Customers connect their hydraulics to our crawler undercarriage behind its rear crossbeam. Design the plate that holds the three unions of one track there.

Heights count from the drive's axis, and distances from the beam's flat rear face. That face is a steel web from 112 mm below the axis to 131 mm above. The hoses arrive crosswise, 40 mm behind the face. Two working lines come at −25 and +25 mm, with G3/4 bulkhead unions: thread 26.4 mm, hexagon 32 mm. The drain comes at +62 mm with a G1/4 union: thread 13.2 mm, hexagon 19 mm. Spanners must reach all of them.

Reckon with 1 kN sideways at the free edge, from a mechanic pulling on a hose or spanner. Mud and rain reach it. We need 200 a year.

The hoses fix the holes, and the plate only has to hold them stiffly. It stands out from the beam as a flat S355 plate, 10 mm thick, 95 mm deep and 150 mm high, welded along its long edge. Its middle lies 18 mm above the drive's axis, halfway between the lowest and the highest union.

With 1 kN at the free edge, the weld line bears 95 Nm over 150 × 10² / 6 = 2,500 mm³, or 38 MPa. Through the three holes it is about 40 MPa.

The holes are 27 mm and 14 mm, just over the threads, so the lock nuts have full seats. Between the drain's hexagon and the next one at least 7 mm stays free.

Laser cutting gives outline and holes in one step. The two outer corners have a 15 mm radius, and the cut edges are ground off by 0.3 mm, because hands work around them.

The part in CadQuery (millimetres):

```python
"""Port plate. X runs back from the beam, Y is the height above the drive's axis."""

import cadquery as cq

BEAM_YS = (645, 2430)
PLATE_T = 10
HOSE_SLOT_Z = 18
BEAM_W = 150
WORK_PORTS, DRAIN_PORT = (-25, 25), 62
HOSE_Y = 2545
PORT_PLATE_L = 95
PORT_PLATE_H = 150

PORT_PLATE_Y = BEAM_YS[1] + BEAM_W / 2

plate = (
    cq.Workplane("XY", origin=(0, HOSE_SLOT_Z, 0))
    .box(PORT_PLATE_L, PORT_PLATE_H, PLATE_T, centered=(False, True, False))
    .edges("|Z and >X")
    .fillet(15)
)
plate = (
    plate.copyWorkplane(cq.Workplane("XY"))
    .pushPoints([(HOSE_Y - PORT_PLATE_Y, z) for z in WORK_PORTS])
    .circle(13.5)
    .cutThruAll()
)
plate = (
    plate.copyWorkplane(cq.Workplane("XY"))
    .moveTo(HOSE_Y - PORT_PLATE_Y, DRAIN_PORT)
    .circle(7)
    .cutThruAll()
)

result = plate
```
